- Main body of a 215 g folding quadcopter; 100,000 a year, dry outdoor use. Datum: ground under the middle; x right, y forward, z up, mm.
- Upper shell: seam z 16 (behind y −30), 38 (y −2 to 34), 33 (y 85). Screws (±17.2, 60.5), (±25.5, 44) at z 37.8; (±23.5, −65) at z 17.4.
- Arms, 9.8 wide, on 7 x 1.65 journals: (±27.8, 18), underside z 31, swinging from 23.5° ahead of sideways to 86.6° behind; (±29.7, −54.1), z 8, from 31.4° behind to 88° ahead. Hubs 13; retaining plates 6.85 above undersides; sprung cams 5.7 wide, lying 20° inward of forward (front) and straight inward (rear).
- Folded rear motors reach z 26.5 under the shoulders.
- Pack: 31.3 wide, underside z 18.3, leaves rearward; latch catches at y −68.2.
- Deck screws: (±19.6, −25), z 19.2; (±13.2, 29), z 37.9.
- Camera dampers: 3.4 necks, (±6, 34), (±6, 63), z 33.1.
- Belly opening: 24 wide, y −47 to 6.
- Loads: 160 N sideways per front journal; 5 N at a motor, 76.5 out.

Everything hangs on this one piece, so the arm sockets, pack rails and screw towers are moulded into it, and their positions depend on one tool. ABS with 1.2 mm walls is light and tough enough, and injection moulding suits the count.

The shoulders' underside lies at z = 28, which leaves 1.5 mm over the folded rear motors. Each pivot gets a blind 7.1 mm bore, 1.8 deep, in a boss with a 10.2 mm ring for the arm to stand on. Over the journal's 1.35 mm of full diameter, 160 N press with 17 MPa.

Beside each pivot a block stops the open arm and a wall stops the folded one. The block stands only about 6.6 mm out, so 5 N at the motor become 58 N there; it therefore runs down to the floor.

The pack slides on narrow rails with ramped rear ends. The floor over the camera is raised to z = 33.1 and open toward the nose, which makes room for the dampers. Walls and ribs are drafted along z.

The model, in FreeCAD:

```python
"""Lower shell."""

import FreeCAD as App
import Part
from FreeCAD import Vector
from math import cos, radians, sin, tan

WALL, ROOF = 1.2, 1.4  # shells
THIN = 1.0  # ribs, covers and inner mouldings
DRAFT = 1.0
RIB_DRAFT = 0.6
SHUT_OFF, LEAST_SHUT_OFF = 3.0, 2.2  # draft of windows and notches
PLAY = 0.3  # between mouldings that slide or nest
BIG_PILOT = 1.35
BIG_CLEAR = 2.1
BIG_BOSS = 3.7
BIG_SINK = 3.7
BIG_LENGTH = 6
PILOT_MOUTH, PILOT_DEPTH = 1.45, 7  # in the shells, where the core pins taper
BELLY_Z = 5.0  # underside of the hull, on its rubber feet
TRAY_Z = 28.0  # underside of nose and shoulders; the folded rear motors pass 1.5 below it
SEAM = [(-90, 16), (-30, 16), (-2, 38), (34, 38), (85, 33)]  # (y, z) between the two shells
NOSE = [(0, 70.7, 180, 6, 18), (18.8, 69.1, 6, 6, 18), (31.7, 54.7, 2.5, 5, 14), (33.6, 26, 40, 4, 8), (35.4, 15.5, 12, 4, 8), (34.7, 9.8, 3, 4, 8)]
NECK, WAIST = (23.3, -2, 9, 3, 3), (24.8, -30, 90, 5, 5)
LOBE = [(18, -27.5, 0, 8, 8), (38.7, -44.3, 3, 8, 8), (39.2, -50, 30, 8, 8), (38.4, -58.8, 3, 8, 8), (24, -73.2, 14, 10, 8), (0, -73.8, 200, 10.5, 8)]
TUB = [(20.6, 29, 8, 0, 3, 17), (20.6, 10, 20, 0, 3), NECK, WAIST, (24.8, -48, 0, 0, 5)]  # the hull under the shoulders, its front raked
TRAY_END = (22, -12, 0, 0, 3)  # where the shoulders' underside runs into the hull
BELLY_R = 1.8
SHELL_SCREWS = [(17.2, 60.5, 37.8), (25.5, 44, 37.8), (23.5, -65, 17.4)]  # x, y, height of the joint face
TOWER_D, SPIGOT_H = 5.9, 0.8
TAB_Y = (-8, -19)  # tabs that hold the waist's seam in line
FOLD_WALLS = [[(21.7, 12.3), (22.5, -2), (23.7, -2), (24.3, 0), (23.5, 12.3)], [(23.3, -49), (25.2, -49), (25.9, -34.5), (23.7, -34.5)]]  # front and rear
STOP_BLOCK = (5.2, 8, 4.6, 7)  # ahead of an open front arm, behind an open rear one: along it from the pivot, and aside
FRONT = (27.8, 18, 31, 23.5, -86.6, 110)
REAR = (29.7, -54.1, 8, -31.4, 88, 180)
ARM_W = 9.8
ARM_H = 7.5
ROOT_H = 6.7
HUB_D = 13
JOURNAL_D = 7
JOURNAL_PLAY, END_PLAY, LEAD_IN = 0.1, 0.15, 0.3
LOWER_JOURNAL = 1.65
THRUST_PAD = 10.2
SOCKET_R, PLATE_Z, PLATE_T = HUB_D / 2 + PLAY, ROOT_H + END_PLAY, 1.8
PLATE_SCREWS, PLATE_PEGS, PEG_D = [(8.4, 5.2), (8.4, -5.2)], [(17.6, 3.8), (17.6, -3.8)], 2.2
CAM_W = 5.7
CAM_BACK = 14.6
CAM_TRAVEL = 1.2
CAM_PLAY = 0.1
CAM_Z, SPRING_SEAT = PLATE_Z - (CAM_W + CAM_PLAY) / 2, 9  # the spring lies in the cam's bore
SPRING_D = 3.7
SPRING_FITTED = 9
ROTORS = {"front left": (-1, FRONT, -1, 76, 83.5, -86.5), "front right": (1, FRONT, 1, 50, 90, -89),
          "rear left": (-1, REAR, 1, 117, 199, -5.5), "rear right": (1, REAR, -1, 99, 201, -9)}
PACK_Z = 18.3
PACK_SPLIT = 21.5
PACK_TOP = 37.6
PACK_W = 31.3
PACK_FRONT = 8.5
LATCH_W = 10
LATCH_TIP = -75.3
CATCH_Y, CATCH_Z, FINGER_W = -68.2, 13.95, 16  # the wall that the barb drops behind; the finger's recess in the hull
SOCKET_W = 8.4
SILL_Y, TUNNEL_W = -71.8, PACK_W + 2 * PLAY
DECK_Z = PACK_TOP + PLAY
DECK_FOOT = 19.2
DECK_FRONT = PACK_FRONT + 1.3
DECK_SCREWS = [(19.6, -25, DECK_FOOT), (13.2, 29, DECK_Z)]
RAIL_X, RAILS = 13.8, [(-72.8, -63.5), (-42, -29), (-21, 6)]
HATCH_W = 24
HATCH_REAR = -47
HATCH_FRONT = 6
HATCH_SCREWS = [(0, HATCH_REAR + 3.1), (0, HATCH_FRONT - 3.1)]
DAMPERS = [(6, 34), (6, 63)]
DAMPER_D = 5
DAMPER_NECK = 3.4
SEAT_Z = 33.1
KEEPER_Y = 46
KEEPER_HOLE = 4.6
LEAD_WINDOW = (19, 13.2, 19)  # in the hull's front wall: width, sill and lintel


def both(spots):
    """Spots on the right, and their mirror images."""
    return [(side * x, *rest) for x, *rest in spots for side in (1, -1)]


def between(rows, at, column=1):
    """A column of a table, read on the straight line between its rows."""
    a, b = next((a, b) for a, b in zip(rows, rows[1:]) if a[0] <= at <= b[0])
    return a[column] + (b[column] - a[column]) * (at - a[0]) / (b[0] - a[0])


def outline(corners, z=0):
    """A level wire through corners (x, y) or (x, y, radius)."""
    points, bends = [Vector(c[0], c[1], z) for c in corners], []
    for k, (p, corner) in enumerate(zip(points, corners)):
        back, on = points[k - 1] - p, points[(k + 1) % len(points)] - p
        if len(corner) < 3 or not corner[2]:
            bends.append((p,))
            continue
        half = back.getAngle(on) / 2
        run = min(corner[2] / tan(half), 0.48 * back.Length, 0.48 * on.Length)
        back.normalize()
        on.normalize()
        middle = (back + on).normalize()
        bends.append((p + back * run, p + middle * (run * (1 - sin(half)) / cos(half)), p + on * run))
    edges = []
    for bend, following in zip(bends, bends[1:] + bends[:1]):
        if len(bend) > 1:
            edges.append(Part.Arc(*bend).toShape())
        edges.append(Part.LineSegment(bend[-1], following[0]).toShape())
    return Part.Wire(edges)


def miter(corners, k):
    """The shift of a corner when its two sides move 1 mm to their right, and whether the outline turns left there."""
    before, here, after = (Vector(c[0], c[1], 0) for c in (corners[k - 1], corners[k], corners[(k + 1) % len(corners)]))
    a, b = (Vector(v.y, -v.x, 0).normalize() for v in (here - before, after - here))
    return (a + b) * (1 / (1 + a.dot(b))), a.cross(b).z > 0


def prism(corners, z, amount, taper):
    """A block from an outline at height z, up or down by amount. It narrows by the taper, or widens if that is negative."""
    if sum(a[0] * b[1] - b[0] * a[1] for a, b in zip(corners, corners[1:] + corners[:1])) < 0:
        corners = corners[::-1]
    grow = -abs(amount) * tan(radians(taper))
    far = []
    for k, (x, y, *radius) in enumerate(corners):
        shift, _ = miter(corners, k)
        far.append((x + grow * shift.x, y + grow * shift.y, *[r and r + grow for r in radius]))
    return Part.makeLoft([outline(corners, z), outline(far, z + amount)], True, True)


def discs(spots, d, z, amount, taper):
    """Tapered round pins, of diameter d at height z."""
    length, way = abs(amount), Vector(0, 0, 1 if amount > 0 else -1)
    return [Part.makeCone(d / 2, d / 2 - length * tan(radians(taper)), length, Vector(s[0], s[1], z), way) for s in spots]


def bars(spans, z, amount, taper, r=0):
    """Tapered blocks, each from x0 to x1 and y0 to y1 at height z."""
    return [prism([(x0, y0, r), (x1, y0, r), (x1, y1, r), (x0, y1, r)], z, amount, taper) for x0, x1, y0, y1 in spans]


def across(spans):
    """Rectangles on the right, and their mirror images."""
    return [span for x0, x1, y0, y1 in spans for span in ((x0, x1, y0, y1), (-x1, -x0, y0, y1))]


def side_view(corners, half):
    """A block with the side view (y, z), reaching half its width to each side."""
    points = [Vector(-half, y, z) for y, z in corners]
    return Part.Face(Part.makePolygon(points + points[:1])).extrude(Vector(2 * half, 0, 0))


def plan(half, z, inset=0):
    """The body's outline at height z, below the seam, inset from the skin."""
    rows = half + [(-r[0], *r[1:]) for r in half[::-1] if r[0]]
    corners = []
    for k, (x, y, radius, *leans) in enumerate(rows):
        shift, hollow = miter(rows, k)
        rise = between(SEAM, y) - z
        depth = inset + rise * tan(radians(leans[1]))
        p = Vector(x, y - rise * tan(radians(sum(leans[2:]))), 0) + shift * depth
        corners.append((p.x, p.y, radius and max(radius + (depth if hollow else -max(depth, inset) / 2), 0.8)))
    return outline(corners, z)


def above_seam():
    return side_view([(-150, SEAM[0][1]), *SEAM[1:], (150, SEAM[-1][1]), (150, 120), (-150, 120)], 100)


def round_belly(shape, radius):
    """Fillet round the lowest face."""
    lowest = min(shape.Faces, key=lambda f: f.CenterOfMass.z)
    return shape.makeFillet(radius, lowest.Edges)


def lower_body(inset=0):
    """Hull, lobes and the tray under nose and shoulders as one solid, or what lies inset inside them."""
    tray = Part.makeLoft([plan(NOSE + [NECK, TRAY_END], z + inset, inset) for z in (TRAY_Z, 40)], True, True)
    tray = round_belly(tray, BELLY_R - inset)
    tub = Part.makeLoft([plan(TUB, z + inset, inset) for z in (BELLY_Z, 39)], True, True)
    lobes = Part.makeLoft([plan(LOBE, z + inset, inset) for z in (BELLY_Z, SEAM[0][1] + 1)], True, True)
    body = round_belly(tub.fuse(lobes).removeSplitter(), BELLY_R - inset)
    return body.fuse(tray)


def on_side(side, arm, angle):
    """A place at an arm's pivot, with x along the given direction as it is on the right."""
    return App.Placement(Vector(side * arm[0], arm[1], arm[2]), App.Rotation(Vector(0, 0, 1), 90 - side * (90 - angle)))


ARMS = [on_side(side, arm, arm[3]) for side, arm, *_ in ROTORS.values()]
HINGES = [on_side(side, arm, arm[5]) for side, arm, *_ in ROTORS.values()]


def hinge_socket():
    """Curved wall round an arm's hub, boss for its lower journal, channel for cam and spring, bosses and pegs for the plate."""
    floor, end, half = BELLY_Z + WALL - REAR[2], SPRING_SEAT + SPRING_FITTED, (CAM_W + CAM_PLAY) / 2
    bed = CAM_Z - half  # the cam slides on a rail at this height
    depth = PLATE_Z - floor + WALL / 2
    blocks = discs([(0, 0)], 2 * (SOCKET_R + WALL + 0.3), PLATE_Z, -depth, -DRAFT)
    blocks += bars([(5, end + WALL + 0.4, -half - WALL, half + WALL)], PLATE_Z, -depth, -RIB_DRAFT)
    blocks += discs(PLATE_SCREWS, BIG_BOSS, PLATE_Z, -depth, -DRAFT)
    blocks += discs(PLATE_PEGS, PEG_D + 0.6, PLATE_Z, -depth, -DRAFT)
    for x, y in PLATE_PEGS:
        blocks.append(Part.makeCylinder(PEG_D / 2, PLATE_T - LEAD_IN, Vector(x, y, PLATE_Z)))
        blocks.append(Part.makeCone(PEG_D / 2, PEG_D / 2 - LEAD_IN, LEAD_IN, Vector(x, y, PLATE_Z + PLATE_T - LEAD_IN)))
    socket = blocks[0].multiFuse(blocks[1:])

    hollows = discs([(0, 0)], 2 * SOCKET_R, -PLAY, depth, -DRAFT)
    hollows += discs([(0, 0)], 2 * SOCKET_R, -PLAY, floor + PLAY, DRAFT)
    slope = (bed - floor) * tan(radians(RIB_DRAFT))
    hollows += bars([(5, CAM_BACK + CAM_TRAVEL, slope - half, half - slope)], floor, depth, -RIB_DRAFT)
    hollows += bars([(5, end - 0.04, -SPRING_D / 2 - 0.05, SPRING_D / 2 + 0.05)], floor, depth, -RIB_DRAFT)
    ramp = [(end - 0.1, PLATE_Z - 1.1), (end + 0.7, PLATE_Z), (end - 0.1, PLATE_Z)]  # the spring's end slides down it
    points = [Vector(x, -SPRING_D / 2, z) for x, z in ramp]
    hollows.append(Part.Face(Part.makePolygon(points + points[:1])).extrude(Vector(0, SPRING_D, 0)))
    socket = socket.cut(hollows)

    inner = bars([(SOCKET_R + 0.1, end + 0.3, -WALL / 2, WALL / 2)], bed, floor - WALL / 2 - bed, -RIB_DRAFT)  # rail
    inner += discs([(0, 0)], THRUST_PAD + 0.4, -PLAY, floor - WALL / 2 + PLAY, -SHUT_OFF)
    socket = socket.multiFuse(inner)
    return socket.cut(discs(PLATE_SCREWS, PILOT_MOUTH, PLATE_Z, -PILOT_DEPTH, DRAFT)).removeSplitter()


def arm_slots():
    """What each arm sweeps, from open to folded. The slot's two ends are its stops."""
    slots = []
    for x, y, z, opened, folded, _ in (FRONT, REAR):
        way = 1 if folded > opened else -1

        def point(angle, along, aside):
            turn = App.Rotation(Vector(0, 0, 1), angle)
            return Vector(x, y, 0) + turn.multVec(Vector(along, aside * (ARM_W / 2 - 0.04), 0))

        fan = [point(opened, 0, -way), point(opened, 24, -way), point((opened + folded) / 2, 34, 0), point(folded, 24, way), point(folded, 0, way)]
        for side in (1, -1):
            slots.append(prism([(side * p.x, p.y) for p in fan], z - PLAY, ARM_H + 2, -SHUT_OFF))
    return slots


def damper_seat(margin=0):
    """Corners of the raised floor that the camera's dampers hang from, open toward the nose: its underside, or its top with a wall round it."""
    (x, rear), _ = DAMPERS
    r, front = DAMPER_D / 2 + 0.7 + margin, NOSE[0][1] + (0 if margin else 3)
    return [(x + r, rear - r, r - 0.2), (x + r, front), (-x - r, front), (-x - r, rear - r, r - 0.2)]


def bottom_openings():
    """The hatch, the dampers' pocket, the finger's recess under the latch, the counterbores of the shell screws, and the cores in the deck's tall bosses."""
    openings = bars([(-HATCH_W / 2, HATCH_W / 2, HATCH_REAR, HATCH_FRONT)], BELLY_Z + WALL, -3, -SHUT_OFF, 3)
    for x, y, z in SHELL_SCREWS:
        openings += discs(both([(x, y)]), BIG_SINK, z - SPIGOT_H - WALL, -13, -DRAFT)
    openings += discs(both(DECK_SCREWS[:1]), BIG_PILOT + 0.2, DECK_FOOT - PILOT_DEPTH - ROOF, -7, -DRAFT)
    openings.append(prism(damper_seat(), SEAT_Z, TRAY_Z - SEAT_Z - 0.5, -SHUT_OFF))
    openings += bars([(-FINGER_W / 2, FINGER_W / 2, LATCH_TIP - 2, CATCH_Y - ROOF)], PACK_Z, BELLY_Z - PACK_Z - 0.5, -LEAST_SHUT_OFF, 2)
    return openings


def make_fittings():
    """Everything that stands on the floors of hull and tray."""
    floor, tray = BELLY_Z + WALL / 2, TRAY_Z + WALL / 2
    socket = hinge_socket()
    blocks = [socket.transformed(place.toMatrix()) for place in HINGES]
    for x, y, z in SHELL_SCREWS:
        blocks += discs(both([(x, y)]), TOWER_D, z, (tray if y > 0 else floor) - z, -DRAFT)
    for x, y, z in DECK_SCREWS:
        blocks += discs(both([(x, y)]), BIG_BOSS, z, (tray if y > 0 else floor) - z, -DRAFT)
    blocks += bars(across([(RAIL_X - WALL / 2, RAIL_X + WALL / 2, *span) for span in RAILS]), PACK_Z - 0.1, floor - PACK_Z, -RIB_DRAFT)  # the pack slides on these
    blocks += bars([(-TUNNEL_W / 2 + 0.3, TUNNEL_W / 2 - 0.3, SILL_Y - WALL, SILL_Y)], PACK_Z - 0.1, floor - PACK_Z, -DRAFT)  # sill
    x = FINGER_W / 2 + ROOF
    blocks.append(prism([(x, SILL_Y - 0.5), (x, CATCH_Y, 3), (-x, CATCH_Y, 3), (-x, SILL_Y - 0.5)], PACK_Z - 0.1, floor - PACK_Z, -DRAFT))  # the latch catches behind this
    fittings = blocks[0].multiFuse(blocks[1:])
    fittings = fittings.cut([side_view([(rear - 1, PACK_Z - 2), (rear + 4, PACK_Z), (rear - 1, PACK_Z)], TUNNEL_W / 2) for rear, _ in RAILS])  # lead-in

    blocks = bars([(-SOCKET_W / 2 + 0.1, SOCKET_W / 2 - 0.1, DECK_FRONT, DECK_FRONT + THIN + 0.1)], PACK_SPLIT, floor - PACK_SPLIT, -RIB_DRAFT)  # rib under the pack plug
    blocks += discs(HATCH_SCREWS, BIG_BOSS, floor + BIG_LENGTH, -BIG_LENGTH, -DRAFT)
    blocks += bars([(-0.6, 0.6, HATCH_REAR - 4, HATCH_SCREWS[0][1]), (-0.6, 0.6, HATCH_SCREWS[1][1], DECK_FRONT + 0.5)], floor + 5, -5, -DRAFT)
    start, end, near, far = STOP_BLOCK
    for (side, arm, *_), place in zip(ROTORS.values(), ARMS):  # the wall that an arm lies against when folded, and the block that stops it when open
        wall, foot, way = (FOLD_WALLS[0], tray, side) if arm == FRONT else (FOLD_WALLS[1], floor, -side)
        top = arm[2] + PLATE_Z
        blocks.append(prism([(side * x, y) for x, y in wall], top, foot - top, -RIB_DRAFT))
        blocks += [stop.transformed(place.toMatrix()) for stop in bars([(start, end, way * near, way * far)], PLATE_Z, foot - top, -RIB_DRAFT)]
    blocks.append(prism(damper_seat(WALL + 0.1), SEAT_Z + WALL, tray - SEAT_Z - WALL, -SHUT_OFF))
    for y in TAB_Y:
        inner, z = between([WAIST[1::-1], NECK[1::-1]], y) - WALL, between(SEAM, y)
        blocks += bars(across([(inner - 2.8, inner - 0.4, y - 0.8, y + 0.8)]), z + 2.5, floor - z - 2.5, -RIB_DRAFT)
        blocks += bars(across([(inner - 1, inner + 0.5, y - 0.6, y + 0.6)]), z - 0.8, floor - z + 0.8, -RIB_DRAFT)
    return fittings.multiFuse(blocks)


def make_lower_shell():
    floor = BELLY_Z + WALL / 2
    down = Vector(0, 0, -1)
    fittings, above = make_fittings(), above_seam()
    room = lower_body(WALL).fuse(above).cut(fittings)
    shell = lower_body().cut(above).fuse(fittings.common(above))
    shell = shell.cut([room] + arm_slots() + bottom_openings())
    shell = shell.multiFuse([Part.makeCylinder(THRUST_PAD / 2, PLAY, place.Base, down) for place in HINGES])

    bore = (JOURNAL_D + JOURNAL_PLAY) / 2
    holes = [Part.makeCylinder(bore, LOWER_JOURNAL + END_PLAY, place.Base, down) for place in HINGES]
    for spot in both(SHELL_SCREWS):
        holes.append(Part.makeCylinder((BIG_BOSS + PLAY) / 2, SPIGOT_H, Vector(*spot), down))
        holes.append(Part.makeCylinder(BIG_CLEAR / 2, 4, Vector(*spot), down))
    for x, y, z in DECK_SCREWS:
        holes += discs(both([(x, y)]), PILOT_MOUTH, z, -PILOT_DEPTH, DRAFT)
    holes += discs(HATCH_SCREWS, PILOT_MOUTH, floor + BIG_LENGTH, -BIG_LENGTH, DRAFT)
    holes += [Part.makeCylinder(DAMPER_NECK / 2, WALL, Vector(x, y, SEAT_Z)) for x, y in both(DAMPERS)]
    holes.append(Part.makeCylinder(KEEPER_HOLE / 2, WALL, Vector(0, KEEPER_Y, SEAT_Z)))
    width, sill, lintel = LEAD_WINDOW
    holes.append(Part.makeBox(width, 9, lintel - sill, Vector(-width / 2, 16, sill)))
    holes += bars([(-LATCH_W / 2 - PLAY, LATCH_W / 2 + PLAY, CATCH_Y - 3, CATCH_Y + 1)], CATCH_Z, PACK_Z - CATCH_Z, -SHUT_OFF)
    return shell.cut(holes).removeSplitter()


result = make_lower_shell()
Part.show(result)
```
